Two push buttons in a small appliance must stay out against the housing, without rattling, until someone presses them. This part sits on the circuit board under both and pushes them out.

Datum: the board's face, midway between the switches.
- Switches at 8.25 mm to either side; with their legs each fits in a circle of 10.4 mm, which must stay free.
- Each button ends in a ring, 12.4 mm inside and 14.4 mm outside, 2.2 mm above the board. A press takes it 0.55 mm lower.
- The push should stay well below the switches' 1.6 N.
- It must stay in place on the board before the buttons meet it.
- One per appliance, 100,000 a year.

Springs would mean two loose parts to place; one strip of soft foam serves both buttons and sticks to the board with its own adhesive. It is die cut, with outline and holes in a single stroke, so the holes' spacing comes from the tool.

The foam is 3 mm thick. The rings squeeze it by 0.8 mm at rest, which takes up the play, and by 1.35 mm when pressed, under half its thickness. The return force depends on the foam's grade and is to be tested against the 1.6 N.

Holes of 10.8 mm clear the switches by 0.2 mm all round and still leave foam under the whole width of each ring. The outline, 33.5 x 17 mm with R8 corners, reaches 1.3 mm past the rings, and 5.7 mm of foam remains between the holes.

CAD program (build123d, mm):

```python
"""Button pad."""

from build123d import *

UPPER_Z = 43.2
LOWER_Z = 26.7
BUTTON_PAD_W = 17
BUTTON_PAD_R = 8
BUTTON_PAD_HOLE = 10.8
BUTTON_PAD_T = 3


def both_sides(point):
    return [point, (-point[0], point[1])]


def discs(points, diameter, mode=Mode.ADD):
    """Circles in the open sketch."""
    with Locations(*points):
        Circle(diameter / 2, mode=mode)


with BuildPart() as pad:
    with BuildSketch():
        RectangleRounded(UPPER_Z - LOWER_Z + BUTTON_PAD_W, BUTTON_PAD_W, BUTTON_PAD_R)
        discs(both_sides(((UPPER_Z - LOWER_Z) / 2, 0)), BUTTON_PAD_HOLE, Mode.SUBTRACT)
    extrude(amount=BUTTON_PAD_T)

result = pad.part
```
